Please design the visible front and side cover for the upper body of a cleaning robot; 3,000 a year. Datum: floor under the machine's middle, y rearward, z up, in mm.

- Above: a steel plate, top face at z 506.3, with M4 press nuts at (±66, -157.5), (±179.5, -10) and (±179.5, 112). The top cover starts at z 515.
- Below: a deck from z 280 to 281.9, 420 wide, front edge at y -218. The cover ends here.
- Front: a removable oval door, 233 wide and 242 high, centred at (0, -201, 411) and leaning back 11.5°. It reaches above z 515, and it needs 13 of free depth.
- Shoulders: two light strips, 4.5 high and 10 deep, from x ±86 round to y 20, directly under the top cover.
- Rear: the next cover starts at y 186.5 at the deck, leaning forward 2°.
- Tubes of 31.75 pass at (±166, 152).

Stay behind y -225, so that the bumper always touches first. People lean on it and wipe it daily.

The cover hangs from the top plate, so its screws hide under the top cover. An inward ledge rests on the plate at z 506.3 and takes six M4 screws. At y 128 it narrows, to pass outside the tubes.

Gloss ABS, 3 mm thick, is moulded in one piece. The front leans back from y -222 at the foot to -176 at the top, and the sides come in from 214 to 196 mm, so the shell draws upward easily. Only the door opening needs a slide.

That opening cuts through the top edge. Apart from a 9 mm strip below the door, the ledge, 17 mm deep there, is then the only bridge between the two flanks. It is 4.2 mm thick, and it carries the melt both ways from a sprue at its middle. The light strips lie on top of it. The lower edge is rounded by 2 mm.

CAD program (CadQuery, mm):

```python
"""Front shell."""

import math
import cadquery as cq

BOTH = (1, -1)
FAR = 700


def sin(degrees):
    return math.sin(math.radians(degrees))


def cos(degrees):
    return math.cos(math.radians(degrees))


def tan(degrees):
    return math.tan(math.radians(degrees))


def pairs(*points):
    """Each point and its twin across the middle."""
    return [(s * p[0], *p[1:]) for p in points for s in BOTH]


WALL, THIN, DRAFT, SEAM = 3, 2.5, 1, 0.5
ROOT = 0.5
CLEAR = {3: 3.4, 4: 4.5, 5: 5.5, 8: 8.5}
HULL_ROWS = ((270, 214.5, -223, 226, 1000, 84, 62), (410, 206, -201, 221, 900, 92, 62), (550, 192.5, -166, 211, 800, 100, 62))
SHELL_TOP, SHELL_END, SHELL_RAKE, SHELL_LEDGE, LEDGE_END = 515, 186, 2, 25, 128
LEDGE_T, SPRUE_Y, SPRUE_D = 4.2, -159, 6.2
STRIP_X = 86
STRIP_END = 20
STRIP_H = 4.5
STRIP_SLANT = 45
HEM = 2  # the rounded lower edges of bumper and front shell
DECK_Z, PLATE_TOP = 280, SHELL_TOP - STRIP_H - LEDGE_T
LEDGE_TOP = PLATE_TOP + LEDGE_T
SHELL_SCREWS = pairs((66, -157.5), (179.5, -10), (179.5, 112))
DOOR_W, DOOR_H, DOOR_Y, DOOR_Z, DOOR_LEAN, DOOR_GAP = 233, 242, -201, 411, 11.5, 1.2
HANDLE_X = 166

DOOR = cq.Plane((0, DOOR_Y, DOOR_Z), (1, 0, 0), (0, -cos(DOOR_LEAN), sin(DOOR_LEAN)))
SHELL_CUT = cq.Plane((0, SHELL_END, DECK_Z), (1, 0, 0), (0, cos(SHELL_RAKE), sin(SHELL_RAKE)))


def plan(row, inset=0):
    """The body seen from above: a bowed front, straight sides and round corners."""
    z, front = row[0], row[2] + inset
    half, rear, bow, r1, r2 = (v - inset for v in (row[1], *row[3:]))
    swing = math.degrees(math.asin((half - r1) / (bow - r1)))
    x, y, shoulder = bow * sin(swing), front + bow * (1 - cos(swing)), front + bow - (bow - r1) * cos(swing)
    return (
        cq.Workplane("XY", origin=(0, 0, z))
        .moveTo(-x, y)
        .threePointArc((0, front), (x, y))
        .tangentArcPoint((half, shoulder), relative=False)
        .lineTo(half, rear - r2)
        .tangentArcPoint((half - r2, rear), relative=False)
        .lineTo(r2 - half, rear)
        .tangentArcPoint((-half, rear - r2), relative=False)
        .lineTo(-half, shoulder)
        .tangentArcPoint((-x, y), relative=False)
        .close()
        .val()
    )


def loft(wires, ruled=True):
    return cq.Workplane(obj=cq.Solid.makeLoft(wires, ruled))


def hull(inset=0):
    return loft([plan(row, inset) for row in HULL_ROWS], ruled=False)


def hull_row(z):
    weights = [math.prod((z - b[0]) / (a[0] - b[0]) for b in HULL_ROWS if b is not a) for a in HULL_ROWS]
    return tuple(sum(w * v for w, v in zip(weights, column)) for column in zip(*HULL_ROWS))


def between(low, high):
    return cq.Workplane("XY", origin=(0, 0, low)).rect(2 * FAR, 2 * FAR).extrude(high - low)


def door_opening(gap=DOOR_GAP):
    w, h = DOOR_W + 2 * gap, DOOR_H * cos(DOOR_LEAN) + 2 * gap
    ovals = [
        cq.Workplane("XZ", origin=(0, DOOR_Y + run, DOOR_Z - 1.3))
        .ellipse(w / 2 - run * tan(0.6), h / 2 - run * tan(0.6))
        .val()
        for run in (-80, 50)
    ]
    outside = cq.Workplane(DOOR).workplane(offset=-12 - gap).rect(2 * FAR, 2 * FAR).extrude(FAR)
    return loft(ovals).intersect(outside)


def strip_zone(gap=0):
    height = 10
    foot = STRIP_X - gap / cos(STRIP_SLANT)
    end = STRIP_X - 20 + 160
    return (
        cq.Workplane("XZ", origin=(0, -200, 0))
        .polyline([
            (foot, LEDGE_TOP),
            (end, LEDGE_TOP),
            (end, LEDGE_TOP + height),
            (foot - height * tan(STRIP_SLANT), LEDGE_TOP + height),
        ])
        .close()
        .extrude(-(STRIP_END + 200 + gap))
    )


def shell_room(inset=WALL):
    return hull(inset).intersect(between(0, PLATE_TOP + WALL - inset))


part = hull().intersect(between(DECK_Z + SEAM, SHELL_TOP))
part = part.faces("<Z").edges().fillet(HEM)
part = part.cut(shell_room().faces(">Z").edges().fillet(ROOT * WALL))

# A ledge under the top edge hangs the shell on the top plate. It is thicker than the wall, to lead the melt round from the sprue
row = hull_row(SHELL_TOP)
part = part.cut(loft([plan((LEDGE_TOP, *row[1:]), THIN + 0.2), plan((SHELL_TOP + 1, *row[1:]), THIN)]))
part = part.cut(loft([plan((PLATE_TOP - 1, *row[1:]), SHELL_LEDGE + 0.2), plan(row, SHELL_LEDGE)]))

# The ledge ends short of the rear
notch_w, notch_l, notch_r, notch_h = 2 * (HANDLE_X + 18), 70, 14, LEDGE_T + 1
more = notch_h * tan(2)
notch_foot = cq.Sketch().rect(notch_w, notch_l).vertices().fillet(notch_r).reset()
notch_head = cq.Sketch().rect(notch_w + 2 * more, notch_l + 2 * more).vertices().fillet(notch_r + more).reset()
notch = (
    cq.Workplane("XY", origin=(0, LEDGE_END + 35, PLATE_TOP - 1))
    .placeSketch(notch_foot, notch_head.moved(cq.Location((0, 0, notch_h))))
    .loft(ruled=True)
)
part = part.cut(notch)

sprue_h = SHELL_TOP - LEDGE_TOP
sprue = cq.Solid.makeCone(SPRUE_D / 2, SPRUE_D / 2 - sprue_h * tan(DRAFT), sprue_h, cq.Vector(0, SPRUE_Y, LEDGE_TOP))
part = part.union(cq.Workplane(obj=sprue))

part = part.cut(cq.Workplane(SHELL_CUT).rect(2 * FAR, 2 * FAR).extrude(FAR))
part = part.cut(door_opening())
part = part.cut(strip_zone(0.2)).cut(strip_zone(0.2).mirror("YZ"))

screw_holes = (
    cq.Workplane("XY", origin=(0, 0, PLATE_TOP))
    .pushPoints(SHELL_SCREWS)
    .circle(CLEAR[4] / 2)
    .extrude(LEDGE_T + 1, both=True)
)
part = part.cut(screw_holes)

result = part
```
